- Base of a delivery robot's cargo body, which stands on it. Datum: robot axis, x left, y rearward, mm.
- Four posts below, M6: (±185,-12), (±160,137).
- Four uprights above, M5 from below: (±156,-20), (±154,85).
- Door shaft (163,-95): housing hub 28 passes through, three M4 on a 37 circle. Link pivot M6 (70,-60); a 13 mm screw head passes at (-125,-68).
- M4 threads for shell brackets (±200,±55), (±45,200), and sill (±80,-204).
- Plastic dish below, inside radius 231 at plate level: 4.2 screws at (±195,±90). Its cable upstand, 39 x 71, rises through at (-158,30).
- Spills must drain into the dish.
- Load: body, 10 kg of cargo, and an 80 N push 605 mm higher up.
- 2,000 a year.

Everything here is a hole in one plane, so the plate is laser-cut from 4 mm 6061-T6, then drilled and tapped in a jig. Aluminium takes the M4 threads directly and needs no paint where spills run.

It's a disc of 452 mm, about 5 mm clear of the dish all round. A 190 mm hole behind the centre saves weight and drains spills. The cable window is 41 x 73 mm, about 1 mm clear of the upstand on each side.

The push sets the stress. 80 N x 605 mm over the uprights' 105 mm spacing is 461 N, or 230 N at each upright. The rear uprights stand 52 mm from their posts, which makes at most 12 N m. Beside the cable window, the narrowest place, about 82 mm of metal remains: 82 x 4²/6 = 219 mm3, so at most 55 MPa if evenly spread. That leaves ample margin for 6061-T6.

The model, in FreeCAD:

```python
"""Floor plate."""

import math
import FreeCAD as App
import Part
from FreeCAD import Vector

SIDES = (1, -1)
CLEAR = {3: 3.4, 4: 4.5, 5: 5.5, 6: 6.6}  # clearance holes; tapped holes are drawn at the thread's diameter


def four(x, y):
    return [(i * x, j * y) for i in SIDES for j in SIDES]


def pair(x, y):
    return [(x, y), (-x, y)]


def about(centre, points, turn=0):
    """Points of a part that stands at centre, turned about z."""
    c, s = math.cos(math.radians(turn)), math.sin(math.radians(turn))
    return [(centre[0] + x * c - y * s, centre[1] + x * s + y * c) for x, y in points]


def ring(centre, radius, count, start=0):
    return [about(centre, [(radius, 0)], start + k * 360 / count)[0] for k in range(count)]


POSTS = [*pair(185, -12), *pair(160, 137)]
BRACKET_SCREW = 16
TRUNK_AT = (-158, 30)
TRUNK_WINDOW = (34, 66)
UPSTAND_T = 2
SIDE_SCREW = (216, 55)
REAR_SCREW_X, REAR_SEAT_Y = 45, (216, 168)
SILL_SCREWS = pair(80, -204)
PLATE_T = 4
FLOOR_R = 226
HEM_BOSSES = four(195, 90)
BAY_W = 290
BAY_Y = (-139, 155)
BAY_WALL = 3
BAY_DRAFT = 1
UPRIGHT = 20
UPRIGHT_Y = (-20, 85)
SHAFT_AT = (163, -95)
IDLE_AT = (70, -60)
IDLE_PIN = (-125, -68)
HOUSING_HUB = 28
HOUSING_PCD = 37
HOUSING_SCREWS = ring(SHAFT_AT, HOUSING_PCD / 2, 3, 180)


def bay_side(y):
    """How far the liner's outer wall stands from the centre line."""
    return BAY_W / 2 + BAY_WALL - (y - BAY_Y[0]) * math.tan(math.radians(BAY_DRAFT))


UPRIGHTS = [
    about((side * bay_side(y), y), [(UPRIGHT / 2, 0)], 90 - side * (90 - BAY_DRAFT))[0]
    for side in SIDES
    for y in UPRIGHT_Y
]
FLOOR_BRACKETS = [(p, 0 if p[0] > 0 else 180) for p in four(*SIDE_SCREW)] + [(p, 90) for p in pair(REAR_SCREW_X, REAR_SEAT_Y[0])]


def feet(brackets, screws=((-BRACKET_SCREW, 0),)):
    return [screw for p, turn in brackets for screw in about(p, screws, turn)]


def holes(points, d):
    """Cylinders that reach through the plate."""
    return [Part.makeCylinder(d / 2, PLATE_T + 2, Vector(x, y, -1)) for x, y in points]


def trunk_window(grow):
    w, h = [size + 2 * grow for size in TRUNK_WINDOW]
    box = Part.makeBox(w, h, PLATE_T + 2, Vector(TRUNK_AT[0] - w / 2, TRUNK_AT[1] - h / 2, -1))
    corners = [e for e in box.Edges if e.BoundBox.ZLength > PLATE_T]
    return box.makeFillet(5 + grow, corners)


def linkage_holes():
    return [
        *holes([SHAFT_AT], HOUSING_HUB + 0.2),
        *holes(HOUSING_SCREWS, 4),
        *holes([IDLE_AT], 6),
        *holes([IDLE_PIN], 16),  # lets the idle link's screw and its driver through
        *holes(UPRIGHTS, CLEAR[5]),
    ]


plate = Part.makeCylinder(FLOOR_R, PLATE_T)
plate = plate.cut([
    *linkage_holes(),
    trunk_window(UPSTAND_T + 1.5),
    *holes([(0, 45)], 190),  # for lightness; a spill drains through it into the hem's dish
    *holes(POSTS, CLEAR[6]),
    *holes(HEM_BOSSES, CLEAR[4]),
    *holes(feet(FLOOR_BRACKETS) + SILL_SCREWS, 4),
])

result = plate
Part.show(result)
```
